At a robot's elbow a part on the upper arm must strike one of two urethane-covered bolts on the elbow, just past the software limits. Datum: first M8 thread in the arm's flat seat, which lies 79.5 mm from the elbow axis. Distances run parallel to that axis, positive away from the elbow.
- Seat: from −20 to +28 mm, with M8 threads at 0 and +16 and an 8 mm dowel hole at −13.
- Bolts: 20 mm across, centred at −35, reaching out to 89 mm from the axis.
- At the limit a bolt's centre is 15.5° from the part's; contact should follow within about 2°.
- The elbow's body turns below, up to 78 mm from the axis. From −47 mm on, toward the elbow, its housing stands farther out and sweeps past the part's end.
- Load: the drive's 170 N m at 80 mm, 2.1 kN sideways, either way.
- 400 a year.

The part is a short beam that overhangs its seat and is struck on its flank. I mill it from C45 flat bar, 68 × 20 × 12 mm, and blacken it.

A width of 20 mm brings the flank against the bolt about 1° past the limit. The overhang runs to −42 mm, across the bolt's centre, and clears the turning elbow by at least 1.5 mm.

The blow acts 22 mm from the dowel. There the 20 mm width less the 8 mm hole has a section modulus of 749 mm³, so 2.1 kN gives 62 MPa. The dowel takes the side force, 2.1 × 43/21 = 4.3 kN. With 8 mm of dowel in the aluminium that is 67 MPa.

Two M8 screws hold it down, their heads sunk 8 mm and so flush with the top. Their grip must also keep the part from turning about its one dowel, against 2.1 × 22/21 = 2.2 kN. Tightened to 16 N m they press with about 10 kN each, which at a friction of 0.15 holds 3 kN.

The model, in OpenSCAD:

```openscad
// Stop lug.

$fn = 96;
eps = 0.01;

LUG_WIDTH = 20;
LUG_THICK = 12;
LUG_FROM = 63;
LUG_TO = 131;
LUG_DOWEL = 92;
LUG_SCREWS = [105, 121];
LUG_SINK = 8;
LUG_DOWEL_D = 8;
LUG_CLEAR_D = 9;
LUG_SINK_D = 14;
LUG_CORNER = 3;

module lug_plan() {
    translate([LUG_FROM - LUG_SCREWS[0], -LUG_WIDTH / 2])
        offset(r = LUG_CORNER)
            offset(delta = -LUG_CORNER)
                square([LUG_TO - LUG_FROM, LUG_WIDTH]);
}

// A hole down from the top face
module bore(x, d, depth) {
    translate([x, 0, LUG_THICK - depth])
        cylinder(d = d, h = depth + eps);
}

difference() {
    linear_extrude(LUG_THICK)
        lug_plan();

    for (y = LUG_SCREWS) {
        bore(y - LUG_SCREWS[0], LUG_SINK_D, LUG_SINK);
        bore(y - LUG_SCREWS[0], LUG_CLEAR_D, LUG_THICK + eps);
    }

    bore(LUG_DOWEL - LUG_SCREWS[0], LUG_DOWEL_D, LUG_THICK + eps);
}
```
